The roof of a switch's motor housing needs a removable cover that also carries the Auto/Manual slider and its microswitch; 10,000 a year, indoors, near 400 V parts. Measure x from the housing's closed end toward its open end at 82, which is on the left seen from the front, y rearward from the middle and z from the roof: ledges at z = -1 lie between y = ±34 and ±36.2, their undersides fall from z = -2 at the open end to -3.4, and an end plate later closes that end up to z = 0. The slider, at z = -11.2 to -9.2, moves 16 forward on slots 6.1 wide at x = 53, y = ±20, with a finger 8.4 wide at x = 73.8 that sweeps y = 3 to 23.5, a springy nose 2.8 long at x = 78.6 to 79.8 that rests at y = -19 or -35, and a shaft pushing up on it with 9 N at x = 42.6, y = -8; the microswitch has holes at x = 25.1, y = 1.25 and 10.75, and its top at z = -7.

Everything the slider needs hangs from one 2 mm plate, so slider and switch are fitted on the bench and go in with the cover. PC-ABS V0 resists flame and moulds the posts, ribs and hooks in one shot.

- **Hooks:** six, 8 wide, slide in under the ledges from the open end. Their heights follow the sloping undersides, with 0.1 of play. Without it, 0.05 too much plastic would bind the cover 2.9 short of home. The end plate then blocks the way out, so the cover needs no screws of its own.
- **Posts:** two of 6 mm guide the slots. Shoulders on them stop 0.1 above the slider.
- **Backing rib:** it crosses above the shaft, so the 9 N cannot bow the slider upward.
- **Finger well:** 9.5 x 25, with 1.2 walls down to 0.1 above the slider, which closes the hole from below in both positions.
- **Detent rib:** 13.9 long with round ends. The nose drops behind one end or the other.
- **Switch bosses:** two, 6 long, bring the switch level with the slider's edge.

The model, in FreeCAD:

```python
"""Motor lid, drawn in its place in the switch: the housing's closed end lies at x = -43, its open end at x = -125 and its roof at z = 165."""

import FreeCAD as App
import Part
from FreeCAD import Vector
import math

DRAFT = 0.5
DEEP_DRAFT = 1
DEEP_SLOPE = math.tan(math.radians(DEEP_DRAFT))
WALL, RIB = 2, 1.2
LEAD_IN = 0.5
PLAY = 0.1
SCREW_PILOT = 2.4
BASE_H = 18
SHELL_H, CAP_TOP, SPACER_H = 30.5, 37, 12
LOWER_Z = BASE_H + CAP_TOP
MID_Z = LOWER_Z + SHELL_H + SPACER_H / 2
UPPER_Z = 2 * MID_Z - LOWER_Z
TOP_Z = UPPER_Z + CAP_TOP
MECH_W = 43
SHAFT_X = -MECH_W / 2
CASE_X = (-125, -MECH_W)
LID_HALF, LID_Z = 36, (TOP_Z - 1, TOP_Z + 1)
LID_LEDGE, LID_HOOK_IN, LID_HOOK_W, LID_HOOK_T = 2, 12, 8, 1.4
POCKET_X, POCKET_Y = (-121.5, -112), (-1, 24)
SELECTOR_TRAVEL = 16
SELECTOR_X = (-123, -80)
SELECTOR_Z = (153.8, 155.8)
SELECTOR_POSTS, POST_D, POST_SHOULDER = [(-96, -20), (-96, 20)], 6, 8.5
DETENT_X = -121.6
DETENT_Y = -19
DETENT_NOSE_L = 2.8
DETENT_RIB = 1.4
COARSE = 1.5
SHAFT_TEETH = 24
LAY_TEETH = 15
LAY_BEARING = 196
CAM_RISE = 1.8
SWITCH_PRESS = 1.6
MANUAL_SWITCH_Y, SWITCH_POST, SWITCH_PILOT = 6, 5, 1.8  # the pilot takes a 2.2 tapping screw
SWITCH_T = 6.4
SWITCH_PITCH = 9.5
PLUNGER_FREE = 11.7


def both(half):
    return (-half, half)


def about(middle, size):
    return (middle - size / 2, middle + size / 2)


def wider(span, margin):
    return (min(span) - margin, max(span) + margin)


def polar(radius, angle, centre=(0, 0)):
    return (centre[0] + radius * math.cos(math.radians(angle)), centre[1] + radius * math.sin(math.radians(angle)))


def inset(span):
    """How far a drafted face moves in over a span."""
    return abs(span[1] - span[0]) * math.tan(math.radians(DRAFT))


def block(x, y, z):
    """A box over three spans."""
    return Part.makeBox(x[1] - x[0], y[1] - y[0], z[1] - z[0], Vector(x[0], y[0], z[0]))


def drafted_block(x, y, z):
    """A block that narrows on all sides from z[0] down to z[1]."""
    i = inset(z)
    wedge = Part.makeWedge(x[0], -z[0], y[0], y[0] + i, x[0] + i,
                           x[1], -z[1], y[1], y[1] - i, x[1] - i)
    return wedge.rotated(Vector(0, 0, 0), Vector(1, 0, 0), -90)


def barrel(d, span, at):
    """A round boss or hole that narrows along its span."""
    height = span[1] - span[0]
    return Part.makeCone(d / 2, d / 2 - inset(span), abs(height),
                         Vector(at[0], at[1], span[0]), Vector(0, 0, math.copysign(1, height)))


IDLER_AT = (SHAFT_X - COARSE * SHAFT_TEETH, 0)
LAY_AT = polar(COARSE * (SHAFT_TEETH + LAY_TEETH) / 2, LAY_BEARING, IDLER_AT)
MANUAL_SWITCH_X = SELECTOR_X[1] + CAM_RISE - SWITCH_PRESS + PLUNGER_FREE
MANUAL_SWITCH_Z = (sum(SELECTOR_Z) - SWITCH_T) / 2
MANUAL_SCREWS = [(MANUAL_SWITCH_X, y) for y in about(MANUAL_SWITCH_Y, SWITCH_PITCH)]

under, guide, post_end = LID_Z[0], SELECTOR_Z[1] + PLAY, SELECTOR_Z[0] - PLAY
leg, switch_seat = LID_HALF - LID_LEDGE - PLAY, MANUAL_SWITCH_Z + SWITCH_T

# the selector's nose rides over this rib
straight = SELECTOR_TRAVEL - DETENT_NOSE_L - DETENT_RIB / 2
wide = DETENT_RIB / 2
narrow = wide - inset((under, post_end))
section = Part.makePolygon([
    Vector(-wide, -straight / 2, under),
    Vector(wide, -straight / 2, under),
    Vector(narrow, -straight / 2, post_end),
    Vector(-narrow, -straight / 2, post_end),
    Vector(-wide, -straight / 2, under),
])
middle = Part.Face(section).extrude(Vector(0, straight, 0))
end = Part.makeCone(narrow, wide, under - post_end, Vector(0, straight / 2, post_end), Vector(0, 0, 1), 180)
detent = middle.multiFuse([end, end.rotated(Vector(0, 0, 0), Vector(0, 0, 1), 180)]).removeSplitter()
detent.translate(Vector(DETENT_X - DETENT_RIB / 2, DETENT_Y - SELECTOR_TRAVEL / 2, 0))

plate = block(wider(CASE_X, -PLAY), both(LID_HALF), LID_Z)
long_edges = [e for e in plate.Edges
              if e.CenterOfMass.z > LID_Z[1] - 0.01 and abs(e.CenterOfMass.y) > LID_HALF - 0.01]
plate = plate.makeChamfer(LEAD_IN, long_edges)

features = [drafted_block(wider(POCKET_X, RIB), wider(POCKET_Y, RIB), (under, guide))]
holes = [drafted_block(POCKET_X, POCKET_Y, (LID_Z[1], guide))]

# backs the slider against the push of the shaft below it
features.append(drafted_block(about(LAY_AT[0], RIB), both(leg - LID_HOOK_T / 2), (under, guide)))

for x in (*wider(CASE_X, -LID_HOOK_IN), LAY_AT[0]):  # hooks that slide in under the case's roof
    roof = TOP_Z - WALL - PLAY - (x + LID_HOOK_W / 2 - CASE_X[0]) * DEEP_SLOPE  # less the play that lets the lid slide home
    hook = [
        drafted_block(about(x, LID_HOOK_W), (leg - LID_HOOK_T, leg), (under, roof - LID_HOOK_T)),
        block(about(x, LID_HOOK_W - 2 * PLAY), (leg - LID_HOOK_T / 2, LID_HALF - LEAD_IN), (roof - LID_HOOK_T, roof)),
    ]
    features += hook + [s.rotated(Vector(x, 0, 0), Vector(0, 0, 1), 180) for s in hook]

features.append(detent)

for x, y in SELECTOR_POSTS:
    features.append(barrel(POST_D, (under, post_end), (x, y)))
    features.append(drafted_block(about(x, POST_SHOULDER), about(y, RIB), (under, guide)))
    features.append(drafted_block(about(x, RIB), about(y, POST_SHOULDER), (under, guide)))
    holes.append(barrel(SCREW_PILOT, (post_end, under), (x, y)))

for at in MANUAL_SCREWS:  # bosses of the manual switch
    features.append(barrel(SWITCH_POST, (under, switch_seat), at))
    holes.append(barrel(SWITCH_PILOT, (switch_seat, under + LEAD_IN), at))

lid = plate.multiFuse(features).removeSplitter()
for hole in holes:
    lid = lid.cut(hole)

result = lid.removeSplitter()
Part.show(result)
```
